A robot arm's cables run in a round conduit, 44 mm across, along its outside. This part holds the conduit down on flat iron seats at three places.

- Datum: the middle of the seat. The conduit lies on the seat, its axis 22 mm above the datum.
- Each seat has two M8 threads, 38 mm to either side of the conduit's axis.
- The seat with the least room around it is the floor of a pocket, 104 mm across the conduit and 68 mm along it, with 10 mm corner radii.
- The shortest seat is the top of a post, 102 mm across the conduit and 42 mm along it.
- The conduit must neither slide nor chafe while the arm swings.
- Load: 80 N in any direction, which is twice the weight of all 4 kg of wiring.
- It is fitted over a conduit that is already laid.
- Weld sparks, dust and splashes.
- 1,200 a year.

The conduit is already in place, so the clamp has to come down over it: a hat-shaped strap with a foot on each side. It is laser-cut from 2 mm mild steel S235, bent, tumbled and painted. 1,200 a year doesn't pay for a press tool.

The inside is 44 mm wide, so the strap just touches the conduit at both sides. It is only 42 mm high, 2 mm less than the conduit, so that the screws press the conduit onto the seat. A height of 44 mm would keep it on the seat but not squeeze it, and without a squeeze there is no friction to stop it from sliding. Whether the 2 mm stop it from sliding at 80 N is to be tested. The upper bends have a 16 mm inside radius and roughly follow the conduit's round. A width of 50 mm spreads the grip and keeps the edges from cutting in. On the post the strap hangs over by 4 mm at each side, which does no harm, as its screws sit in the middle of that width.

The feet make it 96 mm long, which leaves 4 mm at each end of the pocket. Their 9 mm holes sit 76 mm apart, and an M8 head clears the foot's bend by 5.5 mm.

If one leg took the whole 80 N at its top, it would see 80 x 42 / 33.3 mm³ = 101 MPa, under half of the steel's yield.

The part in build123d (millimetres):

```python
"""Conduit clamp."""

import math
from collections import namedtuple
from build123d import *

SHOULDER_X, SHOULDER_Z = -150, 520
ARM_LENGTH = 1075
ELBOW_RISE = 190
FLANGE_DROP = 215
BASE_REAR = 470
DECK_BOTTOM = 88
DECK_TOP = 115
PANEL_W, PANEL_H, PANEL_Z, PANEL_T = 320, 160, 100, 6
TURRET_FOOT = 225
CHEEK_R = 165
CHEEK_NEAR = -150
HORN_FAR = -34
BRACKET_OUT = -495
BRACKET_IN = -457
BRACKET_FOOT = 310
BRACKET_NOSE = -70
BRACKET_BOSS_IN, TRUNNION_SPIGOT = -445, (50, 34)
J1_MOTOR_ANGLE, J1_MOTOR_TURN, J1_MOTOR_Z = 45, 15, 322
J2_MOTOR_Y, J2_SEAT_Y = -34, -120
HUB_IN = -203
HUB_RECESS = -308
ARM_SIDE = -376
CHANNEL_X = -60
CHANNEL_FLOOR = -326
GUARD_W, GUARD_L, GUARD_Z, GUARD_T = 124, 250, 407, 3
CLAMP_Z = (245, 735)
CONDUIT_D = 44
TRUNNION_X = 255
TRUNNION_Z = 555
CAN_R = 150
CAN_SEAM = -110
BOX_REAR = -72
BOX_NEAR = -120
ROOT_X = -222
J3_MOTOR_Y = -54
J3_SEAT_Y = -135
FOREARM_END = -1047
ROOT_T = 14
BARREL_R = 61
WRIST_ROOT = 202
FORK_OUT = -61
COVER_T = 3
BARREL_FAR = 28
FORK_BOTTOM = -140
FLOOR_HALF = 85
FORK_FAR = FLOOR_HALF
SIDE_PLATE_T = 14
FLANGE_T = 24
J1_MODULE, J1_PINION_TEETH, CENTRE_TEETH = 2.5, 25, 91
ELBOW_MODULE, ELBOW_TEETH = 2, {"J4": (30, 58), "J5": (38, 50), "J6": (21, 24)}  # pinion, wheel
DOG_T = 20
DOG_ANGLES = (80, 180)
DOG_SCREWS = (-10, 10, 30)
J1_CENTRES = J1_MODULE * (J1_PINION_TEETH + CENTRE_TEETH) / 2
J1_MOTOR_AT = Rot(0, 0, J1_MOTOR_ANGLE) * Pos(J1_CENTRES, 0, J1_MOTOR_Z) * Rot(0, 0, J1_MOTOR_TURN)
WRIST_MOTOR_Y = 57
UPPER_MOTOR_Z = ELBOW_RISE + math.sqrt((ELBOW_MODULE * sum(ELBOW_TEETH["J4"]) / 2) ** 2 - WRIST_MOTOR_Y**2)
WRIST_MOTORS = {"J4": (-WRIST_MOTOR_Y, UPPER_MOTOR_Z), "J5": (WRIST_MOTOR_Y, UPPER_MOTOR_Z), "J6": (0, ELBOW_RISE - ELBOW_MODULE * sum(ELBOW_TEETH["J6"]) / 2)}
WAYS = {"+X": ((0, 1, 0), (1, 0, 0)), "-X": ((0, 1, 0), (-1, 0, 0)), "+Y": ((1, 0, 0), (0, 1, 0)), "-Y": ((1, 0, 0), (0, -1, 0)), "+Z": ((1, 0, 0), (0, 0, 1)), "-Z": ((1, 0, 0), (0, 0, -1))}


def facing(way, x=0, y=0, z=0):
    """A place at (x, y, z) whose own z points the given way."""
    return Plane((x, y, z), *WAYS[way]).location


def on_circle(circle, angles):
    return [(circle / 2 * math.cos(a), circle / 2 * math.sin(a)) for a in map(math.radians, angles)]


def ring(count, circle, start=0):
    return on_circle(circle, [start + 360 * k / count for k in range(count)])


def grid(wide, high):
    return [(wide / 2, high / 2), (-wide / 2, high / 2), (-wide / 2, -high / 2), (wide / 2, -high / 2)]


Motor = namedtuple("Motor", "flange frame tail cap pilot holes screw shaft shaft_l key centre_thread core brake")
MAIN_MOTOR = Motor((174, 12, 18), (174, 55, 165), (130, 38, 262), 24, 114.3, 200, (12, 35), 35, 65, (10, 8, 50), (12, 28), (100, 24, 150), (116, 70))
WRIST_MOTOR = Motor((110, 8, 12), (110, 30, 135), (110, 30, 175), 24, 95, 130, (8, 20), 19, 40, (6, 6, 28), (6, 16), (55, 18, 137), (80, 28))
Reducer = namedtuple("Reducer", "flange pilot body output spigot case_screws output_screws dowel input input_z")
REDUCERS = {
    "J1": Reducer((390, 25), (320, 9), (335, 95), (290, 110), (180, 4), (12, 16, 364), (16, 12, 240), (16, 120), (140, 94), (-15, 60)),
    "J2": Reducer((2 * CHEEK_R + 4, J2_SEAT_Y - CHEEK_NEAR), (276, 52), (256, 76), (232, 83), (130, 5), (12, 18, 300), (12, 18, 184), (10, 92), (52, 35), (-78, 10)),
    "J3": Reducer((356, 25), (276, 50), (262, 65), (232, 68), (130, 5), (16, 18, 316), (12, 18, 184), (10, 92), (52, 35), (-73, 10)),
    "J4": Reducer((208, 25), (174, 49), (168, 29), (130, 31), (66, 4), (8, 12, 190), (12, 8, 104), (8, 46), (42, 28), (-89, 25)),
    "J5": Reducer((208, 24), (174, 23), (174, 49), (130, 57), (76, 3), (8, 16, 194), (12, 10, 100), (10, -48), (36, 25), (-60, -28)),
    "J6": Reducer((165, 20), (138, 10), (138, 49), (112, 51), (24, 6), (6, 16, 152), (8, 12, 64), (8, 19), (20, 12), (-24, 24)),
}
SEATS = {  # each in the frame of the link that carries the case
    "J1": facing("-Z", z=TURRET_FOOT),
    "J2": facing("-Y", SHOULDER_X, J2_SEAT_Y, SHOULDER_Z),
    "J3": facing("-Y", y=J3_SEAT_Y),
    "J4": facing("-X", FOREARM_END),
    "J5": facing("-Y", y=FORK_FAR),
    "J6": facing("-Z", z=FORK_BOTTOM),
}
MOTOR_SEATS = {
    "J1": J1_MOTOR_AT,
    "J2": facing("+Y", SHOULDER_X, J2_MOTOR_Y, SHOULDER_Z) * Rot(0, 0, 90),
    "J3": facing("+Y", y=J3_MOTOR_Y) * Rot(0, 0, -90),
    **{axis: facing("+X", BOX_REAR, y, z) for axis, (y, z) in WRIST_MOTORS.items()},
}
CLEARANCES = {3: 3.4, 4: 4.5, 5: 5.5, 6: 6.6, 8: 9, 10: 11, 12: 13.5, 16: 17.5}
CENTRE_GEAR_Z = TURRET_FOOT - REDUCERS["J1"].input_z[0]
PIPE_Z, PIPE_FLANGE_T = DECK_TOP - REDUCERS["J1"].spigot[1], 8
PLATE_T = 10
BASE_POST, CLIP_SPREAD = (262, -50, 74), 20
TURRET_POST = (55, -202, 335)
MOTOR_POST = (-52, 120, 356)
CLIP_REACH = 24
STAND, STAND_T, STAND_CLIPS = facing("+Y", y=-10), 6, ((36, 700), (68, 700), (188, 570))  # x and z of the small clip and of the two large ones
CLAMP_T, CLAMP_W, CLAMP_SCREWS, CLAMP_L, CLAMP_CORNER = 2, 50, 76, 96, 12
NOSE_CLAMP_Z = 375
BLOCK_SEAT = (-136, BOX_NEAR - 4, 250)  # of the conduit's block on the elbow
PANEL = facing("+X", BASE_REAR, 0, PANEL_Z)
PANEL_SOCKETS = (-110, -55, 0)
SOCKET_HOLES = grid(32, 103)
BATTERY_U = 88
BOARD_T = 1.6
BOARD_HOLES = grid(66, 86)
STANDOFF_L = 10
EARTH_SPOT, LUG_T, LOCK_WASHER = (38, -40), 0.8, (6.4, 11, 0.7)  # the serrated washer lies under the lug, and bites the bare metal
PANEL_EARTH = PANEL * facing("-Z", *EARTH_SPOT)
BASE_EARTH, ARM_EARTH = facing("+X", BASE_REAR - 45, PANEL_SOCKETS[1], 138), facing("-Y", CHANNEL_X - 44, ARM_SIDE + 18, 372)
BOARD = PANEL * facing("-Z", BATTERY_U, 0, -STANDOFF_L)
CLAMPS = [Pos(*TURRET_POST), facing("-Y", CHANNEL_X, CHANNEL_FLOOR + 1, CLAMP_Z[0]), facing("-Y", CHANNEL_X, ARM_SIDE, CLAMP_Z[1])]  # on the turret, then on the arm
CLIPS = [facing("-Z", *BASE_POST) * Rot(0, 0, angle) * Pos(CLIP_SPREAD, 0, 0) for angle in (90, -90)] + [Pos(*MOTOR_POST) * Pos(10, 0, 0) * Rot(0, 0, 180)]  # the large one, then the small ones
ELBOW_CLIP = Pos(30, -142, 179) * Rot(0, 0, 90)
NOSE_CLAMP = facing("-Y", BRACKET_NOSE, BRACKET_OUT + 1, NOSE_CLAMP_Z)
GUARD = facing("-Y", CHANNEL_X, ARM_SIDE, GUARD_Z)
PADS = [facing("-Y", y=-CAN_R), facing("+Y", y=CAN_R)]
HUB_SEATS = [facing("+Y", 0, HUB_IN, z) for z in (0, ARM_LENGTH)]
J3_CIRCLE, UNDER_DOGS = REDUCERS["J3"].case_screws[2], [angle + side * step for angle, side in zip(DOG_ANGLES, (1, -1)) for step in DOG_SCREWS]
OUTPUT_SEATS = {"J1": Pos(0, 0, DECK_TOP), "J2": HUB_SEATS[0], "J3": HUB_SEATS[1], "J4": facing("+X", WRIST_ROOT), "J5": facing("+Y", y=BARREL_FAR), "J6": facing("-Z")}
Screws = namedtuple("Screws", "size length grip place spots")


def spots_of(screws):
    size, count, circle = screws
    return ring(count, circle, 180 / count)


def case_screws(axis, length):
    unit = REDUCERS[axis]
    return Screws(unit.case_screws[0], length, unit.flange[1], SEATS[axis], spots_of(unit.case_screws))


def output_screws(axis, length, grip, place):
    return Screws(REDUCERS[axis].output_screws[0], length, grip, place, spots_of(REDUCERS[axis].output_screws))


def motor_of(axis):
    return WRIST_MOTOR if axis in WRIST_MOTORS else MAIN_MOTOR


SCREWS = {
    "J1 case": case_screws("J1", 45),
    "J2 case": Screws(12, 140, -J2_SEAT_Y, facing("+Y", SHOULDER_X, J2_SEAT_Y, SHOULDER_Z), ring(*REDUCERS["J2"].case_screws[1:])),  # through the cheek, from the motor's side
    "J3 case": case_screws("J3", 50)._replace(spots=[spot for spot in spots_of(REDUCERS["J3"].case_screws) if spot not in on_circle(J3_CIRCLE, UNDER_DOGS)]),
    "J3 dog": Screws(16, 70, REDUCERS["J3"].flange[1] + DOG_T, SEATS["J3"], on_circle(J3_CIRCLE, UNDER_DOGS)),
    "J4 case": case_screws("J4", 40),
    "J5 case": Screws(8, 25, SIDE_PLATE_T - 1, facing("+Y", y=FORK_FAR), spots_of(REDUCERS["J5"].case_screws)),
    "J6 case": case_screws("J6", 30),
    "J1 output": output_screws("J1", 50, DECK_TOP - DECK_BOTTOM, facing("-Z", z=DECK_TOP)),
    "J2 output": output_screws("J2", 120, HUB_IN - HUB_RECESS, facing("-Y", y=HUB_IN)),
    "J3 output": output_screws("J3", 120, HUB_IN - HUB_RECESS, facing("-Y", 0, HUB_IN, ARM_LENGTH)),
    "J4 output": output_screws("J4", 80, 62, OUTPUT_SEATS["J4"]),
    "J5 output": Screws(12, 80, 62, OUTPUT_SEATS["J5"], [(u, v) for u, v in ring(*REDUCERS["J5"].output_screws[1:]) if abs(v) > 1]),  # the pinion and the dowel take two of the places
    "J6 output": output_screws("J6", 20, 8, facing("-Z", z=FLANGE_T - FLANGE_DROP)),
    **{f"{axis} motor": Screws(*motor_of(axis).screw, motor_of(axis).flange[2], seat, ring(4, motor_of(axis).holes, 45)) for axis, seat in MOTOR_SEATS.items()},
    "Centre gear": Screws(6, 20, 9, Pos(0, 0, CENTRE_GEAR_Z), ring(6, 122)),
    "Pipe": Screws(6, 20, PIPE_FLANGE_T, facing("-Z", z=PIPE_Z), ring(4, 112)),
    "Panel": Screws(6, 16, PANEL_T, PANEL, [*grid(PANEL_W - 24, PANEL_H - 24), *ring(2, PANEL_H - 24, 90)]),
    "Socket": Screws(4, 10, 5, PANEL * Pos(0, 0, PANEL_T), [(u + du, v) for u in PANEL_SOCKETS for du, v in SOCKET_HOLES]),
    "Battery": Screws(4, 10, 5, PANEL * Pos(0, 0, PANEL_T), [(BATTERY_U, 50), (BATTERY_U, -50)]),
    "Panel earth": Screws(6, 8, LUG_T + LOCK_WASHER[2], PANEL_EARTH, [(0, 0)]),
    "Base earth": Screws(6, 12, LUG_T + LOCK_WASHER[2], BASE_EARTH, [(u, 0) for u in (-54, -27, 27, 54)]),  # one for each wire: lower arm, socket 1, socket 2, panel
    "Arm earth": Screws(6, 12, LUG_T + LOCK_WASHER[2], ARM_EARTH, [(0, 0)]),
    "Board": Screws(3, 6, BOARD_T, BOARD, BOARD_HOLES),
    "Base clip": Screws(6, 12, 2, facing("-Z", *BASE_POST), ring(2, 2 * (CLIP_SPREAD + CLIP_REACH), 90)),
    "Turret clip": Screws(6, 12, 2, CLIPS[2], [(CLIP_REACH, 0)]),
    "Stand": Screws(8, 20, STAND_T, STAND, [(38, -578), (38, -618), (76, -578)]),
    "Stand clip": Screws(6, 8, 2, STAND * Pos(0, 0, STAND_T), [(x + side * CLIP_REACH, -z) for (x, z), side in zip(STAND_CLIPS, (-1, 1, -1))]),
    "Elbow clip": Screws(6, 12, 2, ELBOW_CLIP, [(CLIP_REACH, 0)]),
    "Turret clamp": Screws(8, 16, CLAMP_T, CLAMPS[0], ring(2, CLAMP_SCREWS)),
    "Lower clamp": Screws(8, 16, CLAMP_T, CLAMPS[1], ring(2, CLAMP_SCREWS)),
    "Upper clamp": Screws(8, 16, CLAMP_T, CLAMPS[2], ring(2, CLAMP_SCREWS)),
    "Nose clamp": Screws(6, 12, CLAMP_T, NOSE_CLAMP, [(16, 17), (16, -17)]),
    "Guard": Screws(8, 16, GUARD_T, GUARD, grid(GUARD_W - 24, GUARD_L - 28)),
    "Bracket": Screws(16, 50, 20, facing("-Z", 76, (BRACKET_IN + BRACKET_OUT) / 2, BRACKET_FOOT), [(x, 0) for x in (-120, -40, 40, 120)]),
    "Outer trunnion": Screws(10, 25, 8, facing("-Y", TRUNNION_X, BRACKET_BOSS_IN - TRUNNION_SPIGOT[1], TRUNNION_Z), [(0, 0)]),
    "Inner trunnion": Screws(8, 20, 8, facing("+Y", TRUNNION_X, HORN_FAR, TRUNNION_Z), ring(4, 80, 45)),
    "Outer plate": Screws(10, 25, PLATE_T, PADS[0], grid(80, 80)),
    "Inner plate": Screws(10, 25, PLATE_T, PADS[1], grid(80, 80)),
    "Head": Screws(12, 70, 50, facing("-X", CAN_SEAM), ring(4, 268, 45)),
    "Forearm": Screws(10, 30, ROOT_T, facing("-X", ROOT_X, 0, ELBOW_RISE), ring(12, 244, 15)),
    "Block": Screws(5, 16, 6, facing("-Y", *BLOCK_SEAT), grid(66, 86)),
    "Side plate": Screws(12, 30, SIDE_PLATE_T - 1, facing("+Y", y=FORK_FAR), [(u, 116) for u in (-22, 22, -64, 64)]),
    "Cover": Screws(3, 10, COVER_T, facing("-Y", y=FORK_OUT), [*ring(4, 2 * BARREL_R - 10, 45), (-44, -112), (44, -112)]),
}
CLAMP_SQUEEZE = 2  # the inside is this much lower than the conduit, so that the screws press it onto the seat
STRAP_X, STRAP_TOP = (CONDUIT_D + CLAMP_T) / 2, CONDUIT_D - CLAMP_SQUEEZE + CLAMP_T / 2
CLAMP_LINE = [(-CLAMP_L / 2, CLAMP_T / 2, 0), (-STRAP_X, CLAMP_T / 2, 2), (-STRAP_X, STRAP_TOP, 16), (STRAP_X, STRAP_TOP, 16), (STRAP_X, CLAMP_T / 2, 2), (CLAMP_L / 2, CLAMP_T / 2, 0)]
line = CLAMP_LINE
wide = CLAMP_W
corner = CLAMP_CORNER
screws = SCREWS["Upper clamp"]

with BuildPart() as bent:
    with BuildSketch(Plane.XZ):
        with BuildLine() as middle:
            Polyline(*[p[:2] for p in line])
            for x, z, radius in line[1:-1]:
                fillet(middle.vertices().sort_by_distance((x, z, 0))[0], radius + CLAMP_T / 2)
        trace(line_width=CLAMP_T)
    extrude(amount=wide / 2, both=True)
    fillet(bent.edges().group_by(SortBy.LENGTH)[0], corner)
    with Locations(*screws.spots):
        Cylinder(CLEARANCES[screws.size] / 2, 4 * CLAMP_T, mode=Mode.SUBTRACT)

result = bent.part
```
